This conductor links one phase across three motor starters: 65 A, possibly all from end to end. Measure from the middle fork's tip, at mid-thickness: z up, y back.

Its three terminals are 45 mm apart, in chambers 9 mm wide with M4 clamp screws at z 4. The next phase's fork, 8 mm wide, stands 14 mm left and needs 5.5 mm of air. The enclosure's floor is at z 13.4, with exit slots 8.5 x 1.5 mm.

The long run sits in a 1.3 mm channel at y 8.3, under a ceiling at z 31.3, between stops 96.3 mm apart. Two other phases run in front, undersides at z 23; pass 8 mm beneath. Above z 17.2, where no wall intervenes, keep 8 mm from the next phase's legs: 6.2 mm wide, 14 mm left, at y 4.4. Hand push: 33.3 N; 100,000 a year.

One stamping from 1.2 mm half-hard copper ETP carries the phase with no joints, and at this volume a progressive die pays.

The spine is 96.2 x 8.3 mm: 65 A over 9.96 mm² is 6.5 A/mm². Forks 8 mm wide leave 6.0 mm to the next phase, and a slot 4.3 mm wide and 7 mm deep straddles the screw.

Each leg turns back just above the enclosure floor and then up again, in two square bends of 1 mm inner radius. The crank's underside is 0.2 mm off the floor and its top at 14.8, so it passes 8.2 mm beneath the other phases. Above the walls, legs 6.2 mm wide leave 7.8 mm sideways and 2.7 mm in depth to the next phase's leg, or 8.25 mm across.

Shared evenly, the push puts 11.1 N on each fork, 8.3 mm off line: 104 MPa on the two prongs' 0.89 mm³. A push at one end needs testing.

The model, in build123d:

```python
"""Conductor L3."""

from math import radians, tan
from build123d import *

DEPTH = 13
HEIGHT = 32.3
GROUPS = 3
GROUP_PITCH = 45
STRIP = 1.2
FORK_W, NECK_W = 8, 5  # 6 of air between phases; 6 kV needs 5.5
FORK_Y = -4.4
SLOT_W, SLOT_DEPTH = 4.3, 7  # straddles the starter's M3.5 or M4 terminal screw
SHOULDER_Z, NECK_Z, SHOULDER_R = 7.2, 9, 1.5
CUT_R = 0.8
LEG_W, LEG_Z = 6.2, 13.2  # over 8 from the next phase's leg
SPINE_H, SPINE_TOP = 8.3, 31.3  # 10 mm2
SPINE_PITCH = 3.9
CRANK_Z, BEND_R = 12.6, 1  # legs cross just above the enclosure floor, 8.2 of air under the other phases
JOGGLE = 15  # degrees, in the legs of the front spine
BLOCK_Z = 12.5
SPINE_L, SPINE_Z = (GROUPS - 1) * GROUP_PITCH + LEG_W, SPINE_TOP - SPINE_H


def at_height(corners, *heights):
    """The corners of an upright sketch that lie at these heights."""
    return [v for v in corners if any(abs(v.Y - z) < 0.01 for z in heights)]


def leg_edge():
    """One side of a leg from tip to spine: half width, height and radius of each corner."""
    return [(FORK_W / 2, 0, CUT_R), (FORK_W / 2, SHOULDER_Z, SHOULDER_R), (NECK_W / 2, NECK_Z, SHOULDER_R),
            (NECK_W / 2, BLOCK_Z, CUT_R), (LEG_W / 2, LEG_Z, CUT_R), (LEG_W / 2, SPINE_Z, CUT_R)]


def crank(phase):
    """How far a phase's spine lies behind its forks, and the angle of the two bends between them."""
    return phase * SPINE_PITCH - FORK_Y, JOGGLE if phase < 0 else 90


phase = 1

offset, angle = crank(phase)
radius = BEND_R + STRIP / 2
knee = CRANK_Z + radius * tan(radians(angle / 2))
side = [(x, z) for x, z, _ in leg_edge()]
with BuildPart() as comb:
    with BuildSketch(Plane.XZ) as outline:
        with Locations((0, SPINE_Z + SPINE_H / 2)):
            Rectangle(SPINE_L, SPINE_H)
        with GridLocations(GROUP_PITCH, 0, GROUPS, 1):
            Polygon(*side, *[(-x, z) for x, z in reversed(side)], align=None)
            SlotOverall(2 * SLOT_DEPTH, SLOT_W, rotation=90, mode=Mode.SUBTRACT)
        fillet(at_height(outline.vertices(), SHOULDER_Z, NECK_Z), SHOULDER_R)
        fillet(at_height(outline.vertices(), 0, BLOCK_Z, LEG_Z, SPINE_Z, SPINE_TOP), CUT_R)
    extrude(amount=DEPTH, both=True)
    # Two bends bring each leg forward into the row of forks
    with BuildSketch(Plane.YZ):
        with BuildLine():
            FilletPolyline((0, -STRIP), (0, knee), (offset, knee + offset * tan(radians(90 - angle))), (offset, HEIGHT),
                           radius=radius)
        trace(line_width=STRIP)
    extrude(amount=SPINE_L, both=True, mode=Mode.INTERSECT)

result = comb.part
```
